- The lever by which a welder tilts a positioner's cradle. It is also the stop at level.
- Datum: the cradle's outer face; the rod stands square to it, 142 mm from the tilt axis.
- Seat in the cradle: 12 H8 bore, 24 deep, then an 8.5 mm hole to 30 deep. An M8 locknut, 9.2 high, goes on behind.
- A fixed plate lies 26 to 32 mm out. The rod runs in its 14 mm slot and rests on the slot's end at level.
- A T-handle next to its path reaches 72 mm out, or 84 mm when pulled; the hand must stay clear of it.
- Grip: 65 long, tapped M10, 28 deep.
- Loads: 180 N at the grip's middle; 415 N from the slot's end with an off-centre load on the table.
- 100 a year, used in a welding shop.

The grip starts 95 mm out, 11 mm beyond the T-handle when that is pulled. Its middle is then at 127.5 mm, and 180 N bends the rod at the cradle's face with 23 N m: 135 MPa in a 12 mm section. The stop load gives 415 × 29 = 12 N m, about 71 MPa.

Those figures are static. A cradle swung hard onto its stop hits more sharply, so I use quenched and tempered 42CrMo4 bar, turned at both ends and zinc plated.

The plain 12 mm section runs 24 mm into its seat, so no thread lies where the rod bends most. Behind it, M8 takes the locknut; at the outer end, an M10 end 24 mm long takes the grip. Both threads have relief grooves.

A 5 mm hexagon socket in the outer end holds the rod while the nut is tightened. The grip then covers it.

CAD program (CadQuery, mm):

```python
"""Handle rod."""

import math
import cadquery as cq

ROD_D = 12
GRIP_AT = 95
ROD_SEAT = 24
ROD_TAIL = 42
ROD_THREAD = 8
GRIP_THREAD = 10
GRIP_BORE = 28
ROD_L = GRIP_AT + GRIP_BORE - 4
ROD_KEY, ROD_KEY_DEEP, ROD_DRILL, ROD_DRILL_DEEP = 5, 5, 5.1, 7  # a hexagon socket under the grip


def turned(*profile):
    return cq.Workplane("XZ").polyline(profile).close().revolve(360, (0, 0, 0), (0, 1, 0))


SLIP = 0.01  # off a shaft's radius, for a sliding fit


def relief(radius, start, end):
    """The room of a thread's relief groove."""
    return turned((radius, start), (radius + 2, start), (radius + 2, end), (radius, end))


ROD_IN = [(ROD_THREAD / 2 - 0.8, -ROD_TAIL), (ROD_THREAD / 2, 0.8 - ROD_TAIL), (ROD_THREAD / 2, -ROD_SEAT), (ROD_D / 2 - 0.4, -ROD_SEAT),
          (ROD_D / 2 - 2 * SLIP, 0.4 - ROD_SEAT), (ROD_D / 2 - 2 * SLIP, 0), (ROD_D / 2, 0.5)]
ROD_OUT = [(GRIP_THREAD / 2 - 1, ROD_L), (GRIP_THREAD / 2, ROD_L - 1), (GRIP_THREAD / 2, GRIP_AT), (ROD_D / 2, GRIP_AT)]
ROD_RELIEF, TAIL_RELIEF = (3.9, GRIP_AT, GRIP_AT + 3), (3.1, -ROD_SEAT - 3, -ROD_SEAT)


def drill_point(d):
    return d / 2 / math.tan(math.radians(118 / 2))


floor = ROD_L - ROD_DRILL_DEEP
key = (  # a key holds the rod while its nut is tightened
    cq.Workplane("XY", origin=(0, 0, ROD_L))
    .polygon(6, ROD_KEY / math.cos(math.radians(30)))
    .extrude(-ROD_KEY_DEEP)
)
rod = (
    turned((0, -ROD_TAIL), *ROD_IN, *reversed(ROD_OUT), (ROD_DRILL / 2, ROD_L), (ROD_DRILL / 2, floor), (0, floor - drill_point(ROD_DRILL)))
    .cut(relief(*ROD_RELIEF))
    .cut(relief(*TAIL_RELIEF))
    .cut(key)
)

result = rod
```
